The hub joins a robot joint's reducer to the next arm section. Zero is the face on which that section stops; plus is toward the reducer.

At +14.5 lies the reducer's output ring: 96 mm outside, 30 mm bore, eight M8 threads on a 60 mm circle, and a 4 mm dowel on that circle midway between two threads, standing out 5 mm. A lip seal for a 125 mm shaft sits from +2.5 to +10.5, in a 140 mm housing bore that ends at +0.5.

On the minus side the next section has a 128 mm bore, 19 mm deep, with twelve radial M5 screws at -7.75, 30° apart but for one shifted by 8°. A wire tube, 18 mm outside and 15 mm inside, starts here and runs back through the reducer; its leads must not chafe.

Torque is 280 N m, 410 at the peak. Keep grease in and dust out; 100 a year.

Eight M8 screws on so small a circle must carry 410 N m by friction: 8 x 17 kN x 0.15 x 0.03 m = 612 N m. Each head then presses on the hub with about 250 MPa, which calls for 7075-T6 rather than a softer alloy. The floor under the heads is 13 mm thick.

The hub is turned and drilled. The program leaves it bare; hard anodising must be added so that the seal's lip doesn't wear its 125 mm running face. Only that face gets it, and the pilot, the spigot, the tube's bore and the threads are masked: a layer of 0.05 mm grows half outward and adds 0.05 mm to a diameter, but pilot and spigot have only 0.04 mm of play. A 139 mm rim shields the seal, 0.5 mm clear of the housing's bore.

A 29.96 mm pilot centres the hub on the reducer. The dowel only clocks it, so it gets a slot that points at the centre. The spigot is 127.96 mm across and 18 mm long, with a 10 mm wall that gives the M5 threads their depth. The wire tube is pressed 9 mm into the centre, and a 19 mm recess before it takes a rubber grommet for the leads.

The model, in OpenSCAD:

```openscad
// Shoulder hub.

$fn = 96;
eps = 0.2;

GAP = 0.5;  // between a housing and the neck that turns against it
LEAD_IN = 0.5;
// play of a pilot, and of a spigot in the neck that its screws draw tight on it; both come off the shaft
SLIP = 0.04;
SPIGOT_PLAY = 0.04;
// a dowel beside a pilot stands in a slot, so much longer than itself and so deep
HUB_DOWEL = 4;
SLOT_ROOM = 2;
SLOT_DEPTH = 5.5;
TUBE_PRESS = 0.04;
ODD_SCREW = 8;  // degrees by which one screw of each neck stands off its pitch, so that a spigot goes in one way only
HUB_BUSH = 2;

nose = 85;  // to the output face
band = 16;
spigot = 128;
cup = 108;
neck_screws = [12, 5, 16];  // count, thread, length
seal = [125, 140, 8];  // bore, outside, width
hub_floor = 14;
hub_screws = [8, 8, 25, 30];  // count, thread, length, radius
output_ring = [30, 96, 22];  // bore, outside, width
wire_tube = [18, 15];  // outside, bore

neck = band - GAP;
spigot_length = band + 2;
collar_z = -nose - GAP;
output_z = hub_floor - nose;
tube_z = output_z - 6;

CLEAR = [[2.5, 2.9], [3, 3.4], [4, 4.5], [5, 5.5], [6, 6.6], [8, 9]];

// z = 0 is the collar that the next link's neck stops on.
face = output_z - collar_z;
seat = tube_z - collar_z;
bush_r = wire_tube[1] / 2 + 2;
tube_r = (wire_tube[0] - TUBE_PRESS) / 2;
spigot_r = (spigot - SPIGOT_PLAY) / 2;
pilot_r = (output_ring[0] - SLIP) / 2;

hub_profile = [
    [tube_r, face + 3, LEAD_IN],
    [pilot_r, face + 3, LEAD_IN],
    [pilot_r, face],
    [seal[0] / 2, face, 1],
    [seal[0] / 2, 2],
    [seal[1] / 2 - 0.5, 2],
    [seal[1] / 2 - 0.5, 0],
    [spigot_r, 0],
    [spigot_r, -spigot_length, 1],
    [cup / 2, -spigot_length, LEAD_IN],
    [cup / 2, 1.5],
    [bush_r, 1.5, LEAD_IN],
    [bush_r, 1.5 + HUB_BUSH],
    [wire_tube[1] / 2, 1.5 + HUB_BUSH],
    [wire_tube[1] / 2, seat],
    [tube_r, seat]
];

function spaced(count, first = 0) = [for (k = [0 : count - 1]) (k + first) * 360 / count];

function xy(p) = [p[0], p[1]];

function toward(from, to, c) = from + (to - from) / norm(to - from) * c;

// A profile in which each corner [r, z, c] has a chamfer of c.
function broken(points) = let (n = len(points)) [
    for (i = [0 : n - 1])
        let (p = points[i], corner = xy(p))
        each len(p) == 3
            ? [for (k = [n - 1, 1]) toward(corner, xy(points[(i + k) % n]), p[2])]
            : [corner]
];

module polar(r, angles, z = 0) {
    for (a = angles)
        rotate([0, 0, a]) translate([r, 0, z]) children();
}

// It points at the pilot, which centres the piece; the dowel only clocks it. The slot's floor shuts the dowel in its hole.
module dowel_slot(d) {
    translate([0, 0, -SLOT_DEPTH])
        linear_extrude(SLOT_DEPTH + eps)
            hull()
                for (side = [-1, 1])
                    translate([side * (SLOT_ROOM - SLIP) / 2, 0]) circle(d = d + SLIP);
}

neck_angles = [
    for (a = spaced(neck_screws[0], 0.5))
        a == 180 / neck_screws[0] ? a + ODD_SCREW : a
];

// The tapped holes for the next section's radial screws, in a spigot below a collar at z = 0.
module spigot_bores() {
    polar(cup / 2 - 0.5, neck_angles, -neck / 2)
        rotate([0, 90, 0])
            cylinder(d = neck_screws[1], h = (spigot - cup) / 2 + 0.5 + eps);
}

module screw_bores() {
    polar(hub_screws[3], spaced(hub_screws[0]), 1.5 - eps)
        cylinder(d = lookup(hub_screws[1], CLEAR), h = face - 1.5 + 2 * eps);
}

module hub() {
    difference() {
        rotate_extrude($fn = 360) polygon(broken(hub_profile));
        polar(hub_screws[3], [180 / hub_screws[0]], face) dowel_slot(HUB_DOWEL);
        screw_bores();
        spigot_bores();
    }
}

hub();
```
